This lid closes the rear opening in a robot's deck and carries the controls. Datum: the opening's centre, x left, y rearward, in mm.

- Opening: x ±135, y ±80. Deck threads M5: x ±40 and ±143, y ±89.
- Free deck: x ±159, y −115 to +103.
- Seal: 3 mm foam squeezed to 2 mm, at 20 kPa.
- 22 mm panel units: stop (0, 50), isolator (−90, −42), charging (0, −35), key (−42, −58), oil filler (50, 50).
- Camera mast, 0.5 m tall: (−88, 38), four M6 on a 62 circle at 45°, cable hole 22.
- Cable reel: four M5, (110 ±14, −10 ±12).
- Antenna M10 (122, 69); vent M12 (−40, −10); lead hole 12 at (40, −64).
- Hose-down, IP65. 12 a year.

Everything stands on one flat plate, so it is laser cut in one pass from 5052-H32, which resists weather, and then painted.

The plate is 304 × 194 mm with 8 mm corners. It overlaps the opening by 17 mm all round, enough for the foam and the M5 screws, and stays inside the free deck.

The thickness, 4.76 mm, follows from the seal. The longest distance between screws is 178 mm, along the short sides. The foam pushes there with 20 kPa × 17 mm = 0.34 N/mm. Even a 17 mm edge strip on its own would bow only about 0.4 mm, less than the 1 mm squeeze. The same thickness gives the mast a firm foot.

Panel holes are 22.4 mm, the antenna's 10.4 and the vent's 12.4, so that painted edges still let the threads through.

The part in CadQuery (millimetres):

```python
"""Rear cover. x points left and y rearward; the opening's centre is at (0, 510), and the plate's underside at z = 0."""

import math
import cadquery as cq

T5 = 4.76
CLEAR = {3: 3.4, 4: 4.5, 5: 5.5, 6: 6.6, 8: 9, 10: 11, 12: 13.5}  # ISO 273 medium
HATCH_HALF, HATCH_Y, HATCH_RIM = 135, (430, 590), 17  # the rear hatch
COVER_SCREWS = [(x, y) for x in (-143, -40, 40, 143) for y in (HATCH_Y[0] - 9, HATCH_Y[1] + 9)]
PANEL_HOLE, STOP_AT, ISOLATOR_AT, SOCKET_AT, KEY_AT = 22, (0, 560), (-90, 468), (0, 475), (-42, 452)
FILLER_AT, VENT_AT = (50, 560), (-40, 500)
MAST_AT = (-88, 548)
MAST_CIRCLE = 62
ANTENNA_AT = (122, 579)
REEL_X = 110
REEL_Y = 500
TETHER_AT = (40, 446)
REEL_SCREWS = [(REEL_X + s * 14, REEL_Y + y) for s in (-1, 1) for y in (-12, 12)]
BACK_WAY_D = 22


def polar(r, angle):
    return r * math.cos(math.radians(angle)), r * math.sin(math.radians(angle))


def ring_of(diameter, count, start=0, about=(0, 0)):
    """The points of a bolt circle."""
    return shifted([polar(diameter / 2, start + 360 * k / count) for k in range(count)], about)


def shifted(points, by):
    return [(x + by[0], y + by[1]) for x, y in points]


result = (
    cq.Workplane("XY")
    .center(0, sum(HATCH_Y) / 2)
    .rect(2 * (HATCH_HALF + HATCH_RIM), HATCH_Y[1] - HATCH_Y[0] + 2 * HATCH_RIM)
    .extrude(T5)
    .edges("|Z")
    .fillet(8)
    .faces(">Z")
    .workplane(origin=(0, 0, T5))
    .pushPoints(COVER_SCREWS)
    .hole(CLEAR[5])
    .pushPoints([STOP_AT, ISOLATOR_AT, SOCKET_AT, KEY_AT, FILLER_AT])
    .hole(PANEL_HOLE + 0.4)
    .pushPoints([MAST_AT])
    .hole(BACK_WAY_D)
    .pushPoints(ring_of(MAST_CIRCLE, 4, 45, MAST_AT))
    .hole(CLEAR[6])
    .pushPoints(REEL_SCREWS)
    .hole(CLEAR[5])
    .pushPoints([ANTENNA_AT])
    .hole(10 + 0.4)
    .pushPoints([VENT_AT])
    .hole(12 + 0.4)
    .pushPoints([TETHER_AT])
    .hole(12)
)
```
